- Keeps drizzle and dust out of the joint between two aluminium case pieces of a servo.
- The joint follows a 40 x 20 mm outline with bowed ends of R50 and corners of R2.
- Taking the case's outer face as datum, the space runs 0.7 mm inwards to a step and is open to the outside.
- The two flat faces stop 0.5 mm apart, metal to metal. Four M2 screws pull them together with about 300 N each.
- In the lower joint, where the lead comes out, 6.2 mm of the body's face and step is the lead's rubber grommet. Its neck is 3.5 mm high when free and sits in a notch of 3.3 mm.
- The case drops into a 40.5 x 20.5 mm cut-out, so little may bulge out.
- The joint is opened for repairs, and the seal should go back in.
- Two joints in each servo: 4,000 a year.

Between the metal faces the gap is fixed at 0.5 mm, so the free thickness alone sets the squeeze. I take 0.65 mm, which gives 23 %. At the grommet the two rubbers share the squeeze: 4.15 mm of them in 3.8 mm, about 8 % each if they are equally soft. That is the weakest stretch of the lower joint, but it stays pressed shut, and drizzle brings no pressure. Silicone springs back after the joint has been opened.

The ring is compression moulded to the outline of the case. Its inside matches the step, so it stays in place during assembly without being stretched. The section is 0.7 mm wide with 0.25 mm corners, about 0.40 mm² of rubber in a space of 0.35 mm². The excess can only go outwards and bulges about 0.1 mm. That makes the case roughly 40.2 x 20.2 mm at the seam, which still enters the cut-out.

Closing it takes in the order of 100 N, against 1,200 N from the screws. The mould parts at half height, which keeps the flash off both sealing faces.

The part in CadQuery (millimetres):

```python
"""Seam seal."""

import math
import cadquery as cq

CASE_L = 40
CASE_W = 20
END_R, CORNER_R = 50, 2
SEAL_W, SEAL_T, SEAL_R = 0.7, 0.65, 0.25  # section of the free seal


def bowed_block(length, end_r, inset=0):
    """Straight sides, bowed ends and round corners."""
    x_end = length / 2 - inset
    y = CASE_W / 2 - inset
    x = length / 2 - end_r + math.sqrt((end_r - inset) ** 2 - y**2)
    return (
        cq.Workplane("XY", origin=(0, 0, -SEAL_T / 2))
        .moveTo(-x, -y)
        .lineTo(x, -y)
        .threePointArc((x_end, 0), (x, y))
        .lineTo(-x, y)
        .threePointArc((-x_end, 0), (-x, -y))
        .close()
        .extrude(SEAL_T)
        .edges("|Z")
        .fillet(CORNER_R - inset)
    )


def make_seam_seal():
    return (
        bowed_block(CASE_L, END_R)
        .cut(bowed_block(CASE_L, END_R, SEAL_W))
        .faces("|Z")
        .edges()
        .fillet(SEAL_R)
    )


result = make_seam_seal()
```
